An electrical socket outlet is screwed to a flat plate on the front of a distribution board. Water must not get in between its flange and the plate. All sizes are in mm from the flange's middle.

- The flange has a recess 1.4 deep, 89 x 76.5 at its mouth and 88.2 x 75.7 at its floor.
- Four round-ended pads, 12 x 6, stand in the recess at (±30.8, ±30.8), with their length square to the diagonals. They touch the plate and carry the screws' force.
- The plate's opening must stay clear for the outlet's barrel: a round-ended slot 75.5 long and 69.2 high, centred at x -2.4, with a notch 12 high that reaches x 40.9.
- Outlets with two sizes of barrel use the same opening.
- The seal has to stay in the flange while the outlet is put on its plate.
- IP44, up to 40 °C.
- 60,000 are needed a year.

The joint is flat, and its gap is set by hard pads, so a soft sheet will do. I die-cut it from self-adhesive closed-cell EPDM sponge; the adhesive holds it in the flange until the screws are in.

The sheet is 2 mm thick. The recess leaves it 1.4, a squeeze of 30%, and the pads stop the screws from crushing it further.

Outside it measures 88 x 75.5, which just fits the floor of the recess. The hole repeats the plate's opening, so one gasket serves both barrels. That leaves a band 3.1 mm wide at the middle of the top and bottom and beside the notch.

Four slots of 12.3 x 6.3 let the pads through with 0.15 mm to spare all round. Foam lying under a pad would hold the flange off the plate, and the screws would then clamp through something soft.

CAD program (build123d, mm):

```python
"""Flange gasket."""

from math import hypot
from build123d import *

DRAFT = 0.6
CUT = Mode.SUBTRACT
FOAM = 2
CUTOUT_W, CUTOUT_H, CUTOUT_X, NOTCH_X = 75.5, 69.2, -2.4, 40.9
FLANGE_W = 91
FLANGE_H = 78.5
FLANGE_R = 6.5
FLANGE_SCREWS = [(sx * 30, sy * 30) for sx in (-1, 1) for sy in (-1, 1)]
PAD_L, PAD_W, PAD_OUT = 12, 6, 1.2  # the flange screws clamp through these pads, not through foam


def slab(w, h, r, z0, z1, at=((0, 0),), draft=DRAFT, mode=Mode.ADD):
    """Rounded rectangles on z0, extruded to z1 and narrowing by the draft."""
    with BuildSketch(*[Plane((x, y, z0), (1, 0, 0), (0, 0, z1 - z0)) for x, y in at]) as outline:
        RectangleRounded(w, h, r) if r else Rectangle(w, h)
    for face in outline.sketch.faces():
        extrude(face, abs(z1 - z0), taper=draft, mode=mode)


def cutout(z0, z1):
    """The hole for either outlet's barrel and keyway."""
    with BuildSketch(Plane.XY.offset(z0)) as hole:
        with Locations((CUTOUT_X, 0)):
            SlotOverall(CUTOUT_W, CUTOUT_H)
        RectangleRounded(NOTCH_X, 12, 2, align=(Align.MIN, Align.CENTER))
    extrude(hole.sketch, z1 - z0, mode=CUT)


def pads(z, over=0, draft=0):
    """Takes a slot away across each flange screw, from z down to the plate."""
    with BuildSketch(Plane((0, 0, z), (1, 0, 0), (0, 0, -1))) as slots:
        with PolarLocations(hypot(*FLANGE_SCREWS[0]) + PAD_OUT, len(FLANGE_SCREWS), 45):
            SlotOverall(PAD_L + over, PAD_W + over, rotation=90)
    extrude(slots.sketch, z, taper=draft, mode=CUT)


with BuildPart() as gasket:
    slab(FLANGE_W - 3, FLANGE_H - 3, FLANGE_R - 1.5, 0, FOAM, draft=0)
    cutout(0, FOAM)
    pads(FOAM, 0.3)

result = gasket.part
```
